- Datum: front joint face, z rearward; seen from the rear, y up. Rear end of a servo motor, 20,000 a year, 110 °C, splashes.
- Housing: spigot 56.9 x 2, O-ring gap 0.8, 2 mm dowel at (-16.5, -26.7); M3 tie screws at (-16.5, 26.7) and quarter-turns reach z 7.6.
- Bearing 28 x 8 from z 9, free to slide, spring washer 1.4 behind: 95 N radial, 40 N axial.
- Winding: radii 17.2 to 26.9 up to z 11.9 (from 16 up to z 7.9), 15.4 round three pins at y 20.3, x 0 and ±4.5, soldered from behind.
- Power outlet: seat y 29.4, M2 at x ±13.2, z 7.5; wires enter at z 8 to 15.6.
- Encoder: 26 mm pilot, face z 20.5, M2 on a 34 circle at 30, 135, 270°; 11 mm hub turns inside.
- Cover: gasket z 18.7, pilot 46.8, M3 at (16.5, 26.7) and quarter-turns.
- Earth lug: M3 at radius 20, 5°.

So many neighbours on three sides call for a casting: A380, with about 0.5 mm left on the turned faces.

The bearing starts ahead of the winding's rear end, so its boss stands forward inside the winding. It is 33 mm across at its tip, with a 2.5 mm wall and about half a millimetre of air round it. The pocket is bored to 28.02 mm so that the outer ring can slide against its washer.

Behind it, turned pilots of 26 and 46.8 mm centre encoder and cover on the shaft. The nose's 13 mm bore clears the hub by 1 mm.

An opening of 21 x 7.2 mm in the floor lies over the three pins, for the soldering iron. The wires reach it through a 19 mm wide window under the power outlet. The tie screws' threads are 9 mm deep and blind, so they let no water through. The shield is painted, but the earth lug's pad stays turned and bare. So do all other turned faces: paint could jam the bearing in its pocket and the housing's spigot in its recess, and the front and rear joint faces carry the earth on to housing and cover.

CAD program (CadQuery, mm):

```python
"""Rear shield. The part's z = 0 is its front joint face.

A name that ends in _Z is measured from the motor's mounting face, 56 mm ahead of that. The hood is the power outlet.
"""

import math
import cadquery as cq

DRAFT = 1  # outer walls of castings and mouldings
STOCK = 0.5  # on cast faces that are machined
CAST_R = 1.5  # inside corners of castings
EDGE = 0.3  # broken edges and small lead-ins
LEAD_IN = 0.5
FRAME = 60
CHANNEL = 19.5  # from the axis to the walls of the corner channels
CHANNEL_R = 5
LOBE_R = 1.5
LOBE_ALONG, LOBE_OUT = 16.5, 26.7  # centre of a lobe: tie screws in one pinwheel, cover screws in the other
REAR_Z = 56
GASKET_Z = 74.7
TAP_DRILL = {2: 1.6, 2.5: 2.05, 3: 2.5, 5: 4.2}
PITCH = {2: 0.4, 2.5: 0.45, 3: 0.5, 5: 0.8}
TIE_THREAD = 9
COVER_THREAD = 7
OUTLET_THREAD = 3.6
SPIGOT_D = 57
SPIGOT_L = 2
ORING_GAP = 0.8
RECESS = SPIGOT_L + ORING_GAP
CAVITY_D, REAR_CAVITY_D = 54, 54.8
DOWEL_D = 2
DOWEL_DEPTH = 4.5
DOWEL_PLAY = 0.05
REAR_BEARING, REAR_BEARING_Z = (12, 28, 8, 17.1), 65  # 6001
WAVE_BORE = 23
WAVE_H = 1.4
POCKET_Z = REAR_BEARING_Z + REAR_BEARING[2] + WAVE_H
RIB_W, SCREW_BOSS_D = 2, 6
REAR_FLOOR_Z, REAR_BOSS_D, REAR_BOSS_Z, REAR_RIB_Z = 72.5, 33, 64.7, 69.3
PAD_D, PAD_Z = 46.8, 76.5  # centres the cover
NOSE_D, NOSE_Z, NOSE_BORE = 26, 78, 13  # centres the encoder carrier
EARTH_R = 20
EARTH_ANGLE = 5
EARTH_BOSS_D, EARTH_BOSS_Z = 6, 71
WINDOW_W, WINDOW_FROM_Z, WINDOW_TO_Z, WINDOW_R = 19, 64, 71.6, 2.5  # under the hood: the power cable's cores come in
ACCESS_W, ACCESS_FROM_Y, ACCESS_TO_Y = 21, 17.4, 24.6  # in the floor: they are soldered and potted through it
SEAT_Y = 29.4
SEAT_PLAY = 0.2
HOOD_SEAT_L = 26
ENCODER_R = 17
ENCODER_THREAD = 5.4
ENCODER_ANGLES = (30, 135, 270)
HOOD_Z = 63.5
FOOT_W = 23.6
FOOT_FRONT = 7.2
FOOT_REAR = 10.9
HOOD_SCREW_X = 13.2
EAR_R = 2.6
WINDOW_L, WINDOW_Y = WINDOW_TO_Z - WINDOW_FROM_Z, (WINDOW_FROM_Z + WINDOW_TO_Z) / 2 - HOOD_Z


def polar(radius, angle):
    return radius * math.cos(math.radians(angle)), radius * math.sin(math.radians(angle))


def turned_by(x, y, angle):
    c, s = polar(1, angle)
    return x * c - y * s, x * s + y * c


QUARTERS = (0, 90, 180, 270)
TIES = [turned_by(-LOBE_ALONG, LOBE_OUT, a) for a in QUARTERS]
COVER_SCREWS = [turned_by(LOBE_ALONG, LOBE_OUT, a) for a in QUARTERS]
DOWEL_AT = COVER_SCREWS[2]
ENCODER_SCREWS = [polar(ENCODER_R, a) for a in ENCODER_ANGLES]
EARTH_AT = polar(EARTH_R, EARTH_ANGLE)
HOOD_SCREWS = [(-HOOD_SCREW_X, 0), (HOOD_SCREW_X, 0)]


def rounded_outline(corners):
    """A closed wire from (point, radius) corners; a radius of 0 leaves the corner sharp."""
    wire = cq.Wire.makePolygon([cq.Vector(*p) for p, _ in corners], close=True)
    for p, radius in corners:
        if radius:
            corner = min(wire.Vertices(), key=lambda v: (v.Center() - cq.Vector(*p)).Length)
            wire = wire.fillet2D(radius, [corner])
    return wire


def turned(*points):
    """A round feature, from the (radius, z) corners of its half section; a third number rounds that corner."""
    section = rounded_outline([((p[0], 0, p[1]), p[2] if len(p) > 2 else 0) for p in points])
    return cq.Workplane("XZ").add(section).toPending().revolve(360, (0, 0, 0), (0, 1, 0))


def body_outline(z=0.0, inset=0.0):
    """The square with its four corner channels."""
    side, channel = FRAME / 2 - inset, CHANNEL - inset
    quarter = [(side, channel, LOBE_R - inset), (channel, channel, CHANNEL_R + inset), (channel, side, LOBE_R - inset)]
    return rounded_outline([((*turned_by(x, y, a), z), radius) for a in QUARTERS for x, y, radius in quarter])


def drafted_body(z, height):
    """The body's outline raised along z, with sides that lean inward as they rise."""
    lean = height * math.tan(math.radians(DRAFT))
    return cq.Workplane(obj=cq.Solid.makeLoft([body_outline(z), body_outline(z + height, lean)], True))


def tapped_hole(size, thread):
    """A blind tapped hole that runs down from z = 0: sunk mouth, thread, and the drill's run-out."""
    r, core, sink = size / 2, TAP_DRILL[size] / 2, 0.05 * size
    drilled = drilled_depth(size, thread)
    return turned((0, 0), (r + sink, 0), (r, -sink), (r, -thread), (core, -thread), (core, -drilled), (0, -drilled - point_of(2 * core)))


def drilled_depth(size, thread):
    return thread + 2 * PITCH[size]


def point_of(d):
    """Height of the point of a 140 degree drill."""
    return d / 2 * math.tan(math.radians(20))


def dowel_hole(d):
    """A blind reamed hole that runs down from z = 0."""
    return turned((0, 0), (d / 2 + EDGE, 0), (d / 2, -EDGE), (d / 2, -DOWEL_DEPTH), (0.95, -DOWEL_DEPTH), (0.95, -DOWEL_DEPTH - 0.6), (0, -DOWEL_DEPTH - 0.6 - point_of(1.9)))


def facing_front(hole):
    return hole.rotate((0, 0, 0), (1, 0, 0), 180)


def at_points(hole, workplane, points):
    """Copies of a hole at points of a workplane."""
    shape = hole.val()
    return workplane.pushPoints(points).eachpoint(lambda loc: shape.moved(loc), True)


def rounded_rectangle(width, height, radius):
    return cq.Sketch().rect(width, height).vertices().fillet(radius)


def window(grow=0.0):
    """The opening for the power cable's cores in the rear shield."""
    return rounded_rectangle(WINDOW_W + 2 * grow, WINDOW_L + 2 * grow, WINDOW_R + grow)


def access_core():
    """The opening in the rear shield's floor over the phase pins."""
    start = REAR_FLOOR_Z - CAST_R
    return (
        cq.Workplane("XY", origin=(0, (ACCESS_FROM_Y + ACCESS_TO_Y) / 2, start - REAR_Z))
        .placeSketch(rounded_rectangle(ACCESS_W, ACCESS_TO_Y - ACCESS_FROM_Y, WINDOW_R))
        .extrude(PAD_Z + STOCK - start, taper=2 * DRAFT)
    )


def rear_shield_casting():
    """As it leaves the die, parted at its front face; z = 0 is that face once it is turned."""
    length, pad, nose, floor, boss, ribs, pocket = (z - REAR_Z for z in (GASKET_Z, PAD_Z, NOSE_Z, REAR_FLOOR_Z, REAR_BOSS_Z, REAR_RIB_Z, POCKET_Z))
    seat = REAR_BEARING[1] / 2
    casting = drafted_body(-STOCK, length + 2 * STOCK).union(
        turned((0, length), (PAD_D / 2 + 0.6, length), (PAD_D / 2 + 0.4, pad + STOCK), (NOSE_D / 2 + 0.5, pad + STOCK), (NOSE_D / 2 + 0.4, nose + STOCK), (0, nose + STOCK))
    )
    # cored from the front: the room for the winding board, and the bearing pocket
    casting = casting.cut(
        turned((0, -STOCK), (SPIGOT_D / 2 - 0.4, -STOCK), (SPIGOT_D / 2 - 0.6, RECESS - STOCK, 0.4), (REAR_CAVITY_D / 2, RECESS - STOCK), (REAR_CAVITY_D / 2 - 0.3, floor, CAST_R),
               (REAR_BOSS_D / 2 + 0.5, floor, CAST_R), (REAR_BOSS_D / 2, boss, 0.8), (seat - 0.3, boss), (seat - 0.8, pocket - STOCK, 0.6),
               (NOSE_BORE / 2 - 0.3, pocket - STOCK), (NOSE_BORE / 2 - 0.7, nose + STOCK), (0, nose + STOCK))
    )
    # ribs
    casting = casting.union(
        cq.Workplane("XY", origin=(0, 0, ribs + 0.5))
        .polarArray(CAVITY_D / 2 - 5, ENCODER_ANGLES[1], 270 / 4, 4, fill=False)
        .rect(11.4, RIB_W)
        .extrude(floor - ribs, taper=-2)
    )
    # bosses of the encoder screws
    casting = casting.union(
        cq.Workplane("XY", origin=(0, 0, ribs))
        .pushPoints(ENCODER_SCREWS)
        .circle(SCREW_BOSS_D / 2 - 0.6)
        .extrude(floor - ribs + 0.5, taper=-2)
    )
    # boss of the earth screw
    casting = casting.union(
        cq.Workplane("XY", origin=(*EARTH_AT, EARTH_BOSS_Z - REAR_Z))
        .circle(EARTH_BOSS_D / 2)
        .extrude(REAR_FLOOR_Z - EARTH_BOSS_Z + 0.5, taper=-5)
    )
    return casting.cut(access_core())


def rear_shield_lines():
    """The turned lines: spigot recess and bearing pocket in front, the two pilots behind: (radius, z)."""
    length, pad, nose, boss, pocket = (z - REAR_Z for z in (GASKET_Z, PAD_Z, NOSE_Z, REAR_BOSS_Z, POCKET_Z))
    recess, seat = SPIGOT_D / 2, REAR_BEARING[1] / 2 + 0.01
    mouth = [(recess + EDGE, 0), (recess, EDGE), (recess, RECESS), (CAVITY_D / 2 - 1, RECESS)]
    bore = [(seat + LEAD_IN + 0.2, boss - 0.2), (seat, boss + LEAD_IN), (seat, pocket), (WAVE_BORE / 2 - 0.5, pocket), (NOSE_BORE / 2, pocket), (NOSE_BORE / 2, nose + 1)]
    back = [(NOSE_D / 2 - EDGE, nose), (NOSE_D / 2, nose - EDGE), (NOSE_D / 2, pad), (PAD_D / 2 - EDGE, pad), (PAD_D / 2, pad - EDGE), (PAD_D / 2, length), (FRAME * 0.65, length)]
    return mouth, bore, back


def on_seat(y=0.0):
    """The seat on top of the body, facing up: its x runs toward the part's -x, its y rearward along z."""
    return cq.Workplane(cq.Plane(origin=(0, SEAT_Y, HOOD_Z - REAR_Z + y), xDir=(-1, 0, 0), normal=(0, 1, 0)))


mouth, bore, back = rear_shield_lines()
length, pad, beyond = GASKET_Z - REAR_Z, PAD_Z - REAR_Z, bore[-1][1]

shield = (
    rear_shield_casting()
    .cut(turned((FRAME, 0), *mouth, (0, RECESS), (0, -1), (FRAME, -1)))
    .cut(turned((0, bore[0][1]), *bore, (0, beyond)))
    .cut(turned((0, back[0][1]), *back, (back[-1][0], beyond), (0, beyond)))
)

# the milled seat of the hood's foot, which runs out through both faces of the rear shield
shield = (
    shield
    .cut(on_seat((FOOT_REAR - FOOT_FRONT) / 2).rect(FOOT_W + 2 * SEAT_PLAY, HOOD_SEAT_L).extrude(1))
    .cut(on_seat().slot2D(2 * HOOD_SCREW_X + 2 * (EAR_R + SEAT_PLAY), 2 * (EAR_R + SEAT_PLAY)).extrude(1))
    .cut(on_seat(WINDOW_Y).placeSketch(window()).extrude(-5))
    .cut(on_seat(WINDOW_Y).placeSketch(window(EDGE)).extrude(-EDGE, taper=45))
)

result = (
    shield
    .cut(at_points(tapped_hole(2, OUTLET_THREAD), on_seat(), HOOD_SCREWS))
    .cut(at_points(facing_front(tapped_hole(3, TIE_THREAD)), cq.Workplane("XY"), TIES))
    .cut(at_points(facing_front(dowel_hole(DOWEL_D + DOWEL_PLAY)), cq.Workplane("XY"), [DOWEL_AT]))
    .cut(at_points(tapped_hole(3, COVER_THREAD), cq.Workplane("XY", origin=(0, 0, length)), COVER_SCREWS))
    .cut(at_points(tapped_hole(2, ENCODER_THREAD), cq.Workplane("XY", origin=(0, 0, pad)), ENCODER_SCREWS))
    .cut(cq.Workplane("XY").center(*EARTH_AT).circle(3 / 2).extrude(beyond))
)
```
